- 20,000 a year of a compound gear for a small greased gearbox. It idles on the output shaft and passes drive from one pinion on a parallel pin to a wheel on the same pin.
- Datum: shaft axis; z from the case's inboard face. The pin's axis is 11.25 away.
- Shaft: acetal, 5.4 mm, 200 rpm. This gear turns the same way at 800 rpm.
- Driving pinion: acetal, 9 teeth, profile shift +0.4, z 6.6 to 12.3.
- Driven wheel: acetal, 27 standard teeth, tip radius 7.25, z 12.4 to 14.1.
- All teeth module 0.5, 20 degrees.
- End faces: a bush at z = 8.1, another gear at z = 14.3.
- Torque 0.02 N m at stall.

The centre distance sets the tooth sums: 2 x 11.25 / 0.5 = 45. So the wheel has 36 teeth against the 9, and the pinion 18 against the 27. The wheel takes a shift of -0.4 to match its partner's +0.4 at that distance.

The wheel's tip radius is 9.3 mm, so it can't share a height with the 27-tooth wheel. It sits below, at z 8.2 to 10.1, and the pinion runs on up to 14.2. That leaves 0.1 mm of play at each end.

The 18-tooth pinion still has 1.07 mm of wall between its tooth roots and the 5.6 mm bore. It carries 20 / 4.5 = 4.4 N on the 1.7 mm of face that meshes, about 17 MPa.

Moulded nylon suits this, because both mating gears and the shaft are acetal, and the unlike pair wears less than either on itself.

The part in FreeCAD (millimetres):

```python
"""Second gear."""

import math
import FreeCAD as App
import Part
from FreeCAD import Vector

BOX_T = 18.8
SHAFT_D = 5.4
RUN_PLAY = 0.2
MODULE, PRESSURE, BACKLASH = 0.5, math.radians(20), 0.1
STAGES = ((9, 36), (18, 27), (12, 32))  # pinion and wheel of each spur stage
SHIFT = 0.4  # profile shift of the small pinions
SECOND_Z = (8.2, 10.1, 14.2)


def tooth_angle(teeth, shift, r):
    """Half the angle that an involute tooth fills at the radius r."""
    involute = lambda a: math.tan(a) - a
    base = MODULE * teeth / 2 * math.cos(PRESSURE)
    thick = MODULE * (math.pi / 2 + 2 * shift * math.tan(PRESSURE)) - BACKLASH / 2
    return thick / (MODULE * teeth) + involute(PRESSURE) - involute(math.acos(min(1, base / r)))


def gear_outline(teeth, shift=0, gap_first=False):
    """Involute spur teeth, with a tooth on +x, or a gap."""
    pitch_r = MODULE * teeth / 2
    root = pitch_r - MODULE * ((1.1 if shift > 0 else 1.25) - shift)
    tip = pitch_r + MODULE * (shift + (0.8 if shift > 0 else 1))
    start = max(root, pitch_r * math.cos(PRESSURE))
    step = 2 * math.pi / teeth

    def at(k, side, r):
        a = (k + gap_first / 2) * step + side * tooth_angle(teeth, shift, r)
        return Vector(r * math.cos(a), r * math.sin(a), 0)

    radii = (start if start > root + 0.05 else root, (start + tip) / 2, tip)
    edges = []
    for k in range(teeth):
        if radii[0] > root:
            edges.append(Part.makeLine(at(k, -1, root), at(k, -1, start)))
        edges.append(Part.Arc(*[at(k, -1, r) for r in radii]).toShape())
        edges.append(Part.makeLine(at(k, -1, tip), at(k, 1, tip)))
        edges.append(Part.Arc(*[at(k, 1, r) for r in reversed(radii)]).toShape())
        if radii[0] > root:
            edges.append(Part.makeLine(at(k, 1, start), at(k, 1, root)))
        edges.append(Part.makeLine(at(k, 1, root), at(k + 1, -1, root)))
    return Part.Face(Part.Wire(edges))


wheel = gear_outline(STAGES[0][1], -SHIFT)
pinion = gear_outline(STAGES[1][0], 0, True)
heights = SECOND_Z
bore = SHAFT_D

gear = wheel.translated(Vector(0, 0, heights[0])).extrude(Vector(0, 0, heights[1] - heights[0]))
gear = gear.fuse(pinion.translated(Vector(0, 0, heights[1])).extrude(Vector(0, 0, heights[2] - heights[1])))
gear = gear.cut(Part.makeCylinder((bore + RUN_PLAY) / 2, BOX_T))

result = gear.removeSplitter()
Part.show(result)
```
